Steel sleeves, 10 mm in diameter and 20 mm long, leave a vibrating bowl in single file and must cross from its ledge to a fixed tube. Take as datum the point at ledge height where the file's path leaves a 212 mm circle about the bowl's axis in a straight line: the bowl's 2 mm stainless wall, 218 mm in inside radius, has an opening there, the 8 mm ledge arrives at that height along the wall, and the tube's mouth begins 92 mm on, with a 12 mm bore whose lowest point lies 1 mm lower, and a lead-in of 1 mm at 45° that widens the mouth to 14 mm. The part rides on the bowl, which swings 0.75 mm each way along the path, must never touch the tube, and is needed 100 times a year.

The sleeves need a floor and two sides, and an open top lets a finger clear a jam. So the outlet is a channel, laser cut from 2 mm 304 sheet and formed over a mandrel. It matches the bowl's wall, to which it is welded.

Inside, it is 12 mm wide. A 10 mm sleeve runs through with 2 mm of play, but it can't turn across, and two can't lie side by side. The sides stand 10 mm above the floor, as high as a lying sleeve. The inner corners have a 2 mm radius, which a round part doesn't touch.

The channel is 90 mm long and ends 2 mm short of the tube. At full swing, 1.25 mm is left. A sleeve 20 mm long bridges that gap easily, and it steps down into the tube. One that runs along a side of the channel lies 1 mm off the middle and has no room beside it in the bore, but the mouth's 1 mm lead-in guides it in, so no edge stops it.

The model, in build123d:

```python
"""Bowl outlet."""

from build123d import *

BOWL_T = 2
OUTLET_L = 90
OUTLET_W = 12
OUTLET_SIDE = 10

with BuildPart() as outlet:
    with BuildSketch(Plane.YZ):
        with Locations((0, OUTLET_SIDE)):
            RectangleRounded(OUTLET_W + 2 * BOWL_T, 2 * (OUTLET_SIDE + BOWL_T), 2 * BOWL_T)
            RectangleRounded(OUTLET_W, 2 * OUTLET_SIDE, BOWL_T, mode=Mode.SUBTRACT)
    extrude(amount=-OUTLET_L)
    split(bisect_by=Plane.XY.offset(OUTLET_SIDE), keep=Keep.BOTTOM)

result = outlet.part
```
